This short horizontal member carries one end of a gantry beam in a portal frame. Its datum is the inner face of a corner post, from which an M8 screw projects 22 mm on the member's centre line. A second post, 40 mm square and with an M8 thread in its top, stands underneath, centred 217 mm from the datum; a window begins at that post's far face. The beam lies on top, 40 mm above the second post's end. It covers 160 to 240 mm from the datum and is held by an M6 screw from above at 180 mm, which must be adjustable along the member. The beam may press with 340 N. Two per machine make 20 a year, for use in humid tunnels.

The 40 mm between post and beam and the sliding M6 fixing both point to 40 x 40 mm slot profile. A nut in the top slot takes the beam's screw and lets the beam be aligned before it is clamped.

The piece is sawn to 237 mm, flush with the second post at the window. The end at the datum is tapped M8, 28 mm deep, for the corner post's screw.

The other joint is a screw down into the second post, and it falls under the beam. Its hole is therefore opened to 14 mm through the slot's lips, and the head rests on the slot's floor 12 mm down. An M8 head is 8 mm high, so it stays 4 mm below the beam. The load lands almost over the second post, which leaves little bending in the ledge. Anodising is enough against the damp.

The model, in FreeCAD:

```python
"""Front ledge.

The corner post's inner face is at x = -744, and the ledge runs from there toward +x; y and z are measured from its centre line, z up.
"""

import FreeCAD as App
import Part
from FreeCAD import Vector

X, Z = Vector(1, 0, 0), Vector(0, 0, 1)
SIDES = (-1, 1)
CLEAR = {2.5: 2.9, 3: 3.4, 4: 4.5, 5: 5.5, 6: 6.6, 8: 9, 12: 13.5}
SHEET = 2
PROFILE, SLOT, SLOT_LIP, SLOT_FLOOR, CORE, CORE_TAP, PROFILE_VOID = 40, 8.2, 4.3, 12, 6.8, 28, 5.5
PORTAL_X = (-786, 899)
OUTER_X = (PORTAL_X[0] + SHEET + PROFILE / 2, PORTAL_X[1] - SHEET - PROFILE / 2)
INNER_X = 527
POST_FACE = INNER_X - PROFILE / 2


def hole(place, up, d, depth):
    """A cylinder to cut, from place down against up; a screw there has its head on that side."""
    return Part.makeCylinder(d / 2, depth, place, up * -1)


def slot_profile(span):
    """Slot 8 profile, 40 x 40, along x."""
    half, start, length = PROFILE / 2, span[0], span[1] - span[0]
    bar = Part.makeBox(length, PROFILE, PROFILE, Vector(start, -half, -half))
    bar = bar.makeFillet(4, [e for e in bar.Edges if e.BoundBox.XLength > length / 2])

    flank = [(SLOT / 2, half), (SLOT / 2, half - SLOT_LIP), (10, half - SLOT_LIP), (10, 11.4), (6.6, half - SLOT_FLOOR)]
    outline = [Vector(start, -u, v) for u, v in flank] + [Vector(start, u, v) for u, v in flank[::-1]]
    slot = Part.Face(Part.makePolygon(outline + outline[:1])).extrude(X * length)
    cuts = [slot.rotated(Vector(0, 0, 0), X, turn) for turn in (0, 90, 180, 270)]

    cuts.append(Part.makeCylinder(CORE / 2, length, Vector(start, 0, 0), X))
    corner = (PROFILE - 10) / 2
    for y in (-corner, corner):
        for z in (-corner, corner):
            cuts.append(Part.makeCylinder(PROFILE_VOID / 2, length, Vector(start, y, z), X))

    for tool in cuts:
        bar = bar.cut(tool)
    return bar


def joint_holes(place, up, through=PROFILE, sunk=SLOT_LIP):
    """For an M8 screw into the core of the next profile; its head lies on the floor of the slot."""
    return [hole(place, up, CLEAR[8], through), hole(place, up, 14, sunk)]


end = 0

way = SIDES[end]
butt = OUTER_X[end] - way * PROFILE / 2
piece = slot_profile(sorted((butt, way * POST_FACE)))
for tool in joint_holes(Vector(way * INNER_X, 0, PROFILE / 2), Z):
    piece = piece.cut(tool)
piece = piece.cut(hole(Vector(butt, 0, 0), X * way, 8, CORE_TAP))

result = piece.removeSplitter()
Part.show(result)
```
